One fibre's light must be shared among up to eight detectors, in the dark; the first six are fitted. Design the body that holds the optics on a steel panel.

Datum: array centre on the panel; z points outward. All light runs at z = 16.

- Path: nine points on a 45 mm radius, the first at 140°, each next one 160° clockwise.
- Points 2 to 8 each have a mirror facing halfway between the two rays, point 9 a blade square to its ray. Along each arriving ray, a filter stands 14 mm beyond and a detector's centre 44 mm beyond.
- Mirrors and filters, 12.5 mm, ride in upright blades of 17.8 x 3.8 mm, drawn out forward.
- Detector sockets, 31.8 mm thick, come through the panel up to z = 8.
- The fibre's collimator, M11 x 0.5, seats 66 mm before point 1.
- A gasket and cover go on at z = 30, located by 4 mm dowels at radius 76, 75° and 195°.
- M5 screws pass to the panel at radius 88, at 75°, 195° and 315°.

200 a year.

The places of mirrors, filters and detectors depend on each other, so they are cut in one piece: 30 mm aluminium 6061-T6 plate, milled to 29.5 mm and black anodised to absorb stray light.

The outline follows the optics. Each detector and the fibre has a lobe of 22 mm radius, which leaves 6 mm of wall round the 32 mm detector bores. Inside, one connected pocket takes the light paths and leaves a 5.5 mm floor.

Slots of 18 x 4 mm through the floor hold the blades' feet with 0.2 mm play. They are offset by 0.1 mm, so that each blade can lie against a known flank. They are milled from the underside.

A radial M3 set screw at z = 4 clamps each detector socket, below its top at z = 8. The fibre's port is an 11 mm threaded hole, 12 mm deep; a 10.5 mm bore leads on into the pocket. On the bare round lobe, the collimator's 12.7 mm flange would touch only above and below the hole and stand 0.9 mm off at its sides. So the port has a spot face of 14 mm, 1.2 mm deep, and this lobe stands 1.2 mm further out, which keeps the seat 66 mm before point 1. The cover need not follow it, as this lobe has no opening in its top. Holes of 5.5 mm pass the M5 screws, and the dowels press into 4 mm holes.

The body alone doesn't keep the back dark. The 0.2 mm play round each socket is a straight gap, 7.5 mm long, to the vented space behind the panel, and the blades' slots are open below. So a second gasket, of 0.5 mm black silicone, is asked of the cover gasket's designer, to go between body and panel. It is cut to the body's outline, with 5.5 mm holes for the screws and 31.4 mm holes that grip the six sockets; it stays whole under the blades' slots and the two spare bores. It is slid over the sockets from behind before the body goes on the panel. The body's back lies at z = 0.5 to make room for it, so light and cover keep their heights and M5 x 40 screws still reach. A gasket of 1 mm would touch the blades' feet, which end at z = 1.

The model, in FreeCAD:

```python
"""Octagon."""

import FreeCAD as App
import Part
from FreeCAD import Vector
from math import atan2, cos, degrees, radians, sin, sqrt

OCTAGON = [(45 * cos(radians(140 - 160 * k)), 45 * sin(radians(140 - 160 * k))) for k in range(9)]
OCTAGON_SCREWS = [(88 * cos(radians(a)), 88 * sin(radians(a))) for a in (75, 195, 315)]
OCTAGON_PINS = [(76 * cos(radians(a)), 76 * sin(radians(a))) for a in (75, 195)]
ARRAY_T = 30
LIGHT_Z = 16
TO_FILTER = 14
TO_DETECTOR = 44
LOBE_R = 22
DETECTOR_D = 32
BLADE = (18, 4)
ARRAY_FLOOR = 6
SOCKET_SCREW = (0, 4)
BLADE_PLAY = 0.2
BACK_GASKET = 0.5
PORT_FACE = (14, 1.2)  # spot face under the collimator's flange: diameter and depth
UP = Vector(0, 0, 1)


def place(x=0, y=0, z=0, turn=0):
    return App.Placement(Vector(x, y, z), App.Rotation(UP, turn))


def seat(way, position):
    """Place on a face that looks along way."""
    return App.Placement(position, App.Rotation(UP, way))


def bore(places, d, depth):
    """Cylinders that go down from their places."""
    drill = Part.makeCylinder(d / 2, depth, Vector(0, 0, -depth))
    return [drill.transformed(p.toMatrix()) for p in places]


def stations(path):
    """For each mirror of an array: its place along the ray that passes it, and its place turned halfway between the two rays."""
    rays = [degrees(atan2(b[1] - a[1], b[0] - a[0])) for a, b in zip(path, path[1:])]
    skews = [((b - a) % 360 - 180) / 2 for a, b in zip(rays, rays[1:])] + [0]
    return [(place(*p, turn=ray), place(*p, turn=ray + skew)) for p, ray, skew in zip(path[1:], rays, skews)]


def fibre_lobe(path):
    """It stands further out by the depth of its spot face."""
    return App.Placement(Vector(*path[0], 0), stations(path)[0][0].Rotation) * place(-TO_DETECTOR - PORT_FACE[1])


def fibre_seat(path):
    return fibre_lobe(path) * seat(Vector(-1, 0, 0), Vector(PORT_FACE[1] - LOBE_R, 0, LIGHT_Z))


def detector_seats(path):
    return [ray * place(TO_DETECTOR) for ray, _ in stations(path)]


def holder_seats(path):
    return [p * place(turn=90) for ray, mirror in stations(path) for p in (mirror, ray * place(TO_FILTER))]


def array_outline(path):
    """Round lobes joined by straight walls, with a fillet at each end of a wall."""
    lobes = sorted([p.Base for p in detector_seats(path) + [fibre_lobe(path)]], key=lambda p: atan2(p.y, p.x))
    following = lobes[1:] + lobes[:1]
    wall = LOBE_R - 8
    r = 10
    reach = sqrt((LOBE_R + r) ** 2 - (wall + r) ** 2)
    sides = []
    for a, b in zip(lobes, following):
        along = (b - a).normalize()
        out = Vector(along.y, -along.x, 0)
        touches = []
        feet = []
        fillets = []
        for lobe, centre in (
            (a, a + along * reach + out * (wall + r)),
            (b, b - along * reach + out * (wall + r)),
        ):
            touch = lobe + (centre - lobe) * (LOBE_R / (LOBE_R + r))
            foot = centre - out * r
            middle = centre + ((touch - centre) + (foot - centre)).normalize() * r
            fillets.append(Part.Arc(touch, middle, foot).toShape())
            touches.append(touch)
            feet.append(foot)
        line = Part.LineSegment(feet[0], feet[1]).toShape()
        sides.append((touches, [fillets[0], line, fillets[1]]))

    edges = []
    for (touches, side), lobe, (next_touches, _) in zip(sides, following, sides[1:] + sides[:1]):
        top = lobe + Vector(lobe).normalize() * LOBE_R
        edges += side
        edges.append(Part.Arc(touches[1], top, next_touches[0]).toShape())
    return Part.Face(Part.Wire(edges))


def blade_slots(path):
    """Each holder lies on the same flank of its slots in floor and cover; the gasket's tighter slot presses it there."""
    r = BLADE[1] / 2
    x = BLADE[0] / 2 - r
    outline = Part.Wire([
        Part.LineSegment(Vector(-x, -r, 0), Vector(x, -r, 0)).toShape(),
        Part.Arc(Vector(x, -r, 0), Vector(x + r, 0, 0), Vector(x, r, 0)).toShape(),
        Part.LineSegment(Vector(x, r, 0), Vector(-x, r, 0)).toShape(),
        Part.Arc(Vector(-x, r, 0), Vector(-x - r, 0, 0), Vector(-x, -r, 0)).toShape(),
    ])
    slot = Part.Face(outline).extrude(Vector(0, 0, ARRAY_T))
    return [slot.transformed((p * place(0, BLADE_PLAY / 2)).toMatrix()) for p in holder_seats(path)]


def array_pocket(path):
    """Room for the light above the floor."""
    depth = ARRAY_T - ARRAY_FLOOR
    corners = [Vector(x, y, ARRAY_FLOOR) for x, y in sorted(path, key=lambda p: atan2(p[1], p[0]))]
    middle = Part.Face(Part.makePolygon(corners + corners[:1])).makeOffset2D(5).extrude(Vector(0, 0, depth))

    length, width = TO_FILTER + 13, BLADE[0] + 5
    holder = Part.makeBox(length, width, depth, Vector(TO_FILTER / 2 - length / 2, -width / 2, ARRAY_FLOOR))
    holder = holder.makeFillet(4.5, [e for e in holder.Edges if e.BoundBox.ZLength > depth / 2])
    channel = Part.makeBox(24, 10, depth, Vector(TO_DETECTOR - 16 - 12, -5, ARRAY_FLOOR))

    rooms = [s.transformed(ray.toMatrix()) for ray, _ in stations(path) for s in (holder, channel)]
    return middle.multiFuse(rooms).removeSplitter()


path = OCTAGON
screws = OCTAGON_SCREWS
pins = OCTAGON_PINS

body = array_outline(path).extrude(Vector(0, 0, ARRAY_T - BACK_GASKET))
body = body.transformed(place(z=BACK_GASKET).toMatrix())  # the back gasket fills the gap to the panel
body = body.cut(blade_slots(path))
body = body.cut(array_pocket(path))
body = body.cut(bore([p * place(z=ARRAY_T) for p in detector_seats(path)], DETECTOR_D, ARRAY_T))
socket = seat(Vector(1, 0, 0), Vector(LOBE_R, *SOCKET_SCREW))
body = body.cut(bore([p * socket for p in detector_seats(path)], 3, 8))
body = body.cut(bore([place(x, y, ARRAY_T) for x, y in screws], 5.5, ARRAY_T))
body = body.cut(bore([place(x, y, ARRAY_T) for x, y in pins], 4, ARRAY_T))
body = body.cut(bore([fibre_seat(path) * place(z=5)], PORT_FACE[0], 5))  # spot face, from outside the lobe down to the seat
body = body.cut(bore([fibre_seat(path)], 11, 12))
body = body.cut(bore([fibre_seat(path)], 10.5, LOBE_R + TO_DETECTOR))

result = body.removeSplitter()
Part.show(result)
```
